- Seals the lid of a small hydraulic oil tank on a tracked dumper.
- Datum: the centre of the tank's mouth.
- Below: a flat 6 mm steel rim, 250 x 206 mm outside, with a 194 x 154 mm opening.
- Above: a lid of 3 mm steel sheet, as large as the rim.
- Eight M6 screws: at the corners and mid-sides of a 214 x 174 mm rectangle. Their threads go right through the rim into the tank, and are set with liquid thread lock.
- Mineral oil splashes against it. The tank is vented, with 0.1 bar at most.
- Welding leaves rim and lid slightly uneven.
- From -10 to 45 °C outside, with warm oil within. 150 a year.

Pressure is no problem: 0.1 bar on the opening lifts the lid with about 300 N, shared by eight screws. The real task is to fill the unevenness between two welded parts, under a lid thin enough to bow between its screws. That needs a soft, fairly thick seal, so I take 2 mm rubber sheet over thin gasket paper.

NBR withstands mineral oil, where EPDM would swell. The ring covers the whole rim, 28 mm wide on the short sides and 26 mm on the long ones. Its screw holes are 6.6 mm, and almost 7 mm of rubber remains between them and the mouth. The ring can't seal the threads, which open into the tank: there the thread lock keeps oil from creeping up to the screw heads, so it must be renewed whenever the lid has been off.

The inner corners have a 15 mm radius, so they don't start a tear. A laser cuts the ring from flat sheet, which at this volume saves a die.

CAD program (CadQuery, mm):

```python
"""Tank gasket."""

import cadquery as cq

CLEAR = {3: 3.4, 5: 5.5, 6: 6.6, 8: 9, 10: 11, 12: 13.5, 16: 17.5}  # clearance holes

TANK = (240, 200, 180)
GASKET_T = 2
TANK_TOP = (TANK[0] + 10, TANK[1] + 6)
TANK_MOUTH = (TANK[0] - 46, TANK[1] - 46)
ring_of = lambda length, width, u=0, v=0: [(u + i * length / 2, v + j * width / 2) for i in (-1, 0, 1) for j in (-1, 0, 1) if i or j]
LID_SCREWS = ring_of(TANK[0] - 26, TANK[1] - 26)
outside = TANK_TOP
opening = TANK_MOUTH
thickness = GASKET_T
hole = CLEAR[6]
screws = LID_SCREWS

mouth = cq.Workplane("XY").rect(*opening).extrude(thickness).edges("|Z").fillet(15)

result = (
    cq.Workplane("XY")
    .rect(*outside)
    .extrude(thickness)
    .edges("|Z")
    .fillet(6)
    .cut(mouth)
    .cut(cq.Workplane("XY").pushPoints(screws).circle(hole / 2).extrude(thickness))
)
```
